The driven axle of a gantry carriage runs in a removable bearing housing at each end, and the 5 mm steel side sheet there is too thin to locate it; 40 reinforcements are needed a year. Measured from the sheet's outer face, the housing's 71.94 mm spigot reaches 40 mm inward through a 73 mm hole, and six M6 x 25 screws on an 88 mm circle come through its 10 mm flange and the sheet. The bearing's middle lies 30 mm in and carries up to 6 kN. The sheet's lower edge is 53 mm below the axle, and the wheel begins 40 mm in. The carriage stands in a damp hall.

The sheet's hole is 1 mm larger than the spigot, so this ring has to do the locating. I turn it from S235, which welds to the inner face of the sheet and is painted with it. Its 72 mm bore leaves the spigot 0.06 mm of play. A coat of paint 0.06 mm thick would take 0.12 mm off that bore, so the bore and the threads are masked for painting, and the bare bore is greased against the damp before the housing goes in. Welding can draw the bore in by more than the play too, so I turn it to 71 mm first and bore it out to 72 mm, with its chamfers, once the ring is on the sheet.

The screws reach 25 - 10 - 5 = 10 mm past the sheet. A 12 mm thick ring gives them all of that as thread; the sheet alone would offer 5 mm.

The ring's middle lies 11 mm in and the bearing's 30 mm, so 6 kN x 19 mm = 114 N m tries to tip the housing. Spread over the six screws, that is about 0.5 kN on the worst one. The outside is 104 mm, which leaves 8 mm round the screw circle and ends 1 mm above the sheet's lower edge. Small chamfers at the bore lead the spigot in.

The model, in CadQuery:

```python
"""Bearing boss, as finished. z = 0 lies on the sheet's inner face, 5 mm in from its outer face; z runs inward."""

import cadquery as cq

LEAD = 0.5  # lead-in chamfer
HOUSING_D = 104
SPIGOT_D = 72
HOUSING_PCD = 88
BOSS_T = 12

ring = (
    cq.Workplane("XY")
    .circle(HOUSING_D / 2)
    .circle(SPIGOT_D / 2)
    .extrude(BOSS_T)
    .edges("%CIRCLE")
    .chamfer(LEAD)
)

ring = (
    ring.faces(">Z")
    .workplane(origin=(0, 0, 0))
    .polarArray(HOUSING_PCD / 2, 0, 360, 6)
    .hole(6)
)

result = ring
```
